Behind a server's steel front door lies a washable dust filter: a 0.3 mm perforated plastic mesh on a frame. This is the frame. Users take it out by hand, without tools, with the door open and the fans running.

Datum: middle of the door, top of its lower flange. The space is 213 to each side, 186 high, and 19 deep from the door's inner face to the wall with the fans. The handle's plate fills a trapezoid at the top: half-width 41.6 at z = 131.5, widening to 71 at z = 182.5. The mesh covers the side toward the fans and can be cut to suit.

The fans pull the filter away from the door with at most 3.5 N (45 Pa over the whole area). It is rinsed in lukewarm water. 4,000 a year.

ABS, injection moulded, gives a light frame that doesn't rust when rinsed. It is 423 x 182 with bars 4 wide and 3 thick, so it blocks little air and has 1.5 to 2 mm of play all round. A notch follows the handle's plate with 0.5 mm at its slanted sides, and this locates the frame sideways.

The door is steel, so magnets hold the frame without tools. Each corner has a 9 mm square pad with a pocket 6.1 across and 2 deep for a glued magnet, open toward the door, and six more such pads stand between the corners. Against the air the ten magnets must hold 3.5 / 10 = 0.35 N each on average, and more where a rib ends nearby.

Held at the corners alone, the bars would be too limp. Under half the pull, 1.75 N, the lower bar (I = 4 x 3^3 / 12 = 9 mm^4, E = 2300 MPa) would bow 5 x 1.75 x 403^3 / (384 x 2300 x 9) = 72 mm over the 403 between its magnets. Only 16 mm is free, so it would meet the fan wall and let dust past. This is why the frame has the six pads and magnets between the corners, centred at x = ±72, z = 6.5; x = ±36, z = 124; and x = ±77, z = 179.5 from the brief's datum. The longest free stretch of the outline is then the 173 at each side, which even at 0.003 N per mm bows only 5 x 0.003 x 173^4 / (384 x 2300 x 9) = 1.7 mm.

Two slanted ribs run from the notch to the lower bar and support the mesh in between. Near the top corners stand two pull tabs, 16 wide and 11 long, with 1 degree of draft. They pass through slots in the mesh and end 5 mm before the fan wall.

The part in CadQuery (millimetres):

```python
"""Filter frame. Origin: under the door's middle, 33 below the brief's datum, in the face that carries the mesh. Here y points up and z toward the door."""

from math import atan2, degrees, hypot, radians, sqrt, tan
import cadquery as cq

LATTICE = 9.6
FIELD_Z = 38.4
ROW = LATTICE * sqrt(3) / 2
SLANT = tan(radians(30))
PLAIN_Z = FIELD_Z + 14 * ROW
PLAIN_HALF = 4.5 * LATTICE
FILTER_HALF = 211.5
FILTER_Z = (35, 217)
FILTER_BAR = 4
FILTER_T = 3
RIB_FOOT = 101
FILTER_MAGNETS = [(s * 21 * LATTICE, z) for s in (-1, 1) for z in (FILTER_Z[0] + 4.5, FILTER_Z[1] - 4.5)]
FILTER_MAGNETS += [(s * x, z) for s in (-1, 1) for x, z in ((72, FILTER_Z[0] + 4.5), (36, 157), (77, FILTER_Z[1] - 4.5))]  # keep the bars from bowing between the corners
FILTER_TABS, TAB = [(s * 186, FILTER_Z[1] - 7) for s in (-1, 1)], (16, 1.8, 11)


def mirrored(points):
    """An outline from its right half."""
    return points + [(-x, y) for x, y in reversed(points)]


def filter_outline():
    """Its notch fits round the handle's plate, which keeps it from shifting sideways."""
    notch, half = PLAIN_Z + 7, PLAIN_HALF - 2.6
    return mirrored([(FILTER_HALF, FILTER_Z[0]), (FILTER_HALF, FILTER_Z[1]), (half + (FILTER_Z[1] - notch) * SLANT, FILTER_Z[1]), (half, notch)])


def rib(s):
    """A straight bar from the notch down to the bottom bar."""
    (x0, z0), (x1, z1) = (s * (PLAIN_HALF - 1), PLAIN_Z + 5), (s * RIB_FOOT, FILTER_Z[0] + 2)
    return (
        cq.Workplane("XY")
        .transformed(offset=((x0 + x1) / 2, (z0 + z1) / 2, 0), rotate=(0, 0, degrees(atan2(z1 - z0, x1 - x0))))
        .rect(hypot(x1 - x0, z1 - z0), FILTER_BAR)
        .extrude(FILTER_T)
    )


opening = (
    cq.Workplane("XY")
    .polyline(filter_outline())
    .close()
    .offset2D(-FILTER_BAR, "intersection")
    .extrude(FILTER_T)
)

frame = cq.Workplane("XY").polyline(filter_outline()).close().extrude(FILTER_T).cut(opening)
for s in (-1, 1):
    frame = frame.union(rib(s))

frame = (
    frame
    .pushPoints(FILTER_MAGNETS)
    .rect(9, 9)
    .extrude(FILTER_T)
    .pushPoints([(x, FILTER_Z[1] - 4.5) for x, _ in FILTER_TABS])
    .rect(TAB[0] + 8, 9)
    .extrude(FILTER_T)
    .pushPoints(FILTER_TABS)
    .slot2D(*TAB[:2])
    .extrude(-TAB[2], taper=1)
)

result = (
    frame.faces(">Z")
    .workplane(origin=(0, 0, 0))
    .pushPoints(FILTER_MAGNETS)
    .hole(2 * 3.05, 2)
)
```
